This part hangs a drone's camera gimbal, 1 kg, from four rubber dampers; allow 3 g. Datum: the pan axis, with z = 0 on the face where the pan drive seats from below.

- Drive: flange 46 mm across, 4 mm thick, with four M2.5 threads at radius 20.5 on the diagonals. Its encoder, 35 mm across, rises to z = 6.5, and the heads of the encoder's two screws, at x = ±15, to z = 8.5. Screws are M2.5 × 14.
- Dampers: on the diagonals at radius 109. Each grips a 7 mm hole in a 2.5 mm plate whose underside is at z = −14.5. A 1.2 mm safety cord runs through each damper and back past the plate's edge, 10 mm from the hole's axis.
- Slip ring on top: flange 24 mm across at z = 15.5, two 2.2 mm tapping screws at y = ±9, and a 5 mm rotor pointing down. Its motor leads come down at y = 15.5.
- Two 6 mm leads arrive side by side at x = −58, z = −13, and must be held there.

The drive's shell, 54 mm across, turns below z = −5, and the gimbal below z = −26. A deck lies at z = 39. Outdoors; 30 a year.

Drive seat, slip ring seat, four arms and a cable clip at different heights would be several machined pieces. Sintered in PA12 with the drive seat down, they are one.

The hub is 58 mm across. A recess 46.3 mm wide centres the drive's flange, and a pocket 36 mm wide and 9 mm deep clears the encoder. The screw heads sit at z = 10, so 4 mm of each screw reaches the flange's thread. A boss carries the slip ring at z = 15.5, with a 9 mm bore for its rotor and, beside it, a 5 mm hole for the leads.

The arms are 12 mm wide and slope down to the dampers. At 3 g each carries 7.4 N. The highest stress is near radius 62, where the arm is 5.6 mm deep: 7.4 × 47 / (12 × 5.6² / 6) = 5.5 MPa, low for nylon. Each ends in a 14 mm eye, 2.5 mm thick.

The clip's lowest point is z = −18, well above the turning gimbal, and the leads snap in from above.

The drive's turning shell sets the underside of the hub, and of the arms and the clip where they meet it, at z = −3.5. The shell passes 1.5 mm under the hub and 1.2 mm under the roots of the arms. An underside 1 mm lower would leave 0.5 mm and only 0.3 mm, and sintering may be out by 0.3 mm, so the shell might rub. The recess still holds 3.5 mm of the flange's 4 mm.

CAD program (CadQuery, mm):

```python
"""Spider. z = 0 is the seat of the pan drive."""

import math
import cadquery as cq

ARM_ANGLES = (-45, 45, 135, 225)  # front right, rear right, rear left, front left
CLEAR = {2: 2.4, 2.2: 2.5, 2.5: 2.9, 2.9: 3.3, 3: 3.4, 4: 4.5}
PILOT = {2.2: 1.7, 2.9: 2.3}
CAMERA_Z = 180
PAN_SEAT = 132
BASE_D = 46
BASE_BOLT_R = 20.5
SEAT_T = 11
SEAT_SCREW_Z = -10
SEAT_POCKET = (36, 9)
SPIDER_D, SPIDER_W, SPIDER_END_Z, SPIDER_T, SLIP_RING_Z, SLIP_RING_SCREWS = 58, 12, 297.5, 2.5, 15.5, [(0, -9), (0, 9)]
SLIP_FLANGE_D = 24
SADDLE_X, SADDLE_Z, SADDLE_HALF, LOOP_D = -58, -13, 8.2, 6  # the clip that keeps the two leads above the turning gimbal
HANGER_R = 109
HANGER_NECK = 7
CENTRE = [(0, 0)]


def polar(r, angle):
    return r * math.cos(math.radians(angle)), r * math.sin(math.radians(angle))


def ring(r, count, start=0):
    return [polar(r, start + 360 * k / count) for k in range(count)]


def rim(points):
    """The outline on XZ through corners (x, z, radius); the first corner is sharp."""
    spots = [cq.Vector(*p[:2]) for p in points]
    outline = cq.Workplane("XZ").moveTo(*points[0][:2])
    for k in range(1, len(points)):
        p, r = spots[k], (*points[k], 0)[2]
        a = (p - spots[k - 1]).normalized()
        b = (spots[(k + 1) % len(spots)] - p).normalized()
        leg = r * math.tan(a.getAngle(b) / 2)
        start, end = p - a * leg, p + b * leg
        outline = outline.lineTo(start.x, start.y)
        if r:
            outline = outline.tangentArcPoint((end.x, end.y), relative=False)
    return outline.close()


def barrel(d, z0, z1, at=CENTRE):
    return cq.Workplane("XY", origin=(0, 0, z0)).pushPoints(at).circle(d / 2).extrude(z1 - z0)


BASE_BOLTS = ring(BASE_BOLT_R, 4, 45)
LEAD_HOLE_AT = (0, -15.5)

end, floor = SPIDER_END_Z - CAMERA_Z - PAN_SEAT, SADDLE_Z - LOOP_D / 2
under = -3.5  # underside of the hub; the drive's shell turns below z = -5
side = [(24, under), (62, -7, 60), (HANGER_R - 10, end, 20), (HANGER_R, end), (HANGER_R, end + SPIDER_T), (HANGER_R - 7, end + SPIDER_T), (HANGER_R - 9, end + 4.5, 3), (56, 0, 24), (37, SEAT_T - 1, 4),
        (24, SEAT_T - 1)]
saddle = [(-26, under), (-26, 0), (SADDLE_X + 22, 0, 2), (SADDLE_X + 14, floor, 4), (SADDLE_X - 4, floor), (SADDLE_X - 4, floor - 2), (SADDLE_X + 15.5, floor - 2, 5), (SADDLE_X + 23, under, 2)]

spider = barrel(SPIDER_D, under, SEAT_T).faces(">Z").edges().fillet(2)
spider = spider.union(barrel(2 * 13.4, SEAT_T - 1, SLIP_RING_Z + 1.5))

arm = rim(side).extrude(SPIDER_W / 2, both=True)
for angle in ARM_ANGLES:
    spider = spider.union(arm.rotate((0, 0, 0), (0, 0, 1), angle))
spider = spider.union(barrel(2 * HANGER_NECK, end, end + SPIDER_T, ring(HANGER_R, 4, 45)))
spider = spider.cut(barrel(HANGER_NECK, end, end + SPIDER_T, ring(HANGER_R, 4, 45)))

loop = (
    cq.Workplane("XY", origin=(SADDLE_X - 2, 0, floor + LOOP_D / 2))
    .box(4, 2 * SADDLE_HALF, LOOP_D + 4)
    .edges("|X")
    .fillet(2)
)
leads = (
    cq.Workplane("XY", origin=(SADDLE_X - 2, 0, SADDLE_Z + 0.2))
    .box(4, 2 * LOOP_D + 0.6, LOOP_D + 0.4)
    .edges("|X")
    .fillet(3)
)
mouth = cq.Workplane("XY", origin=(SADDLE_X - 2, 0, SADDLE_Z + LOOP_D / 2)).box(4, LOOP_D - 1, LOOP_D)
spider = (
    spider.union(rim(saddle).extrude(SADDLE_HALF, both=True))
    .union(loop)
    .cut(leads)
    .cut(mouth)
)

# Takes a drive's base: pilot, room for the encoder, and four screws with their access.
spider = (
    spider.cut(barrel(BASE_D + 0.3, -5, 0))
    .cut(barrel(SEAT_POCKET[0], 0, SEAT_POCKET[1]))
    .cut(barrel(CLEAR[2.5], 0, -SEAT_SCREW_Z, BASE_BOLTS))
    .cut(barrel(5.2, -SEAT_SCREW_Z, -SEAT_SCREW_Z + 3, BASE_BOLTS))
)

spider = (
    spider.cut(barrel(9, 0, SLIP_RING_Z))
    .cut(barrel(SLIP_FLANGE_D + 0.3, SLIP_RING_Z, SLIP_RING_Z + 1.5))
    .cut(barrel(PILOT[2.2], SEAT_POCKET[1], SLIP_RING_Z, SLIP_RING_SCREWS))
    .cut(barrel(5, SEAT_POCKET[1], SLIP_RING_Z + 1.5, [(0, -LEAD_HOLE_AT[1])]))
)

result = spider
```
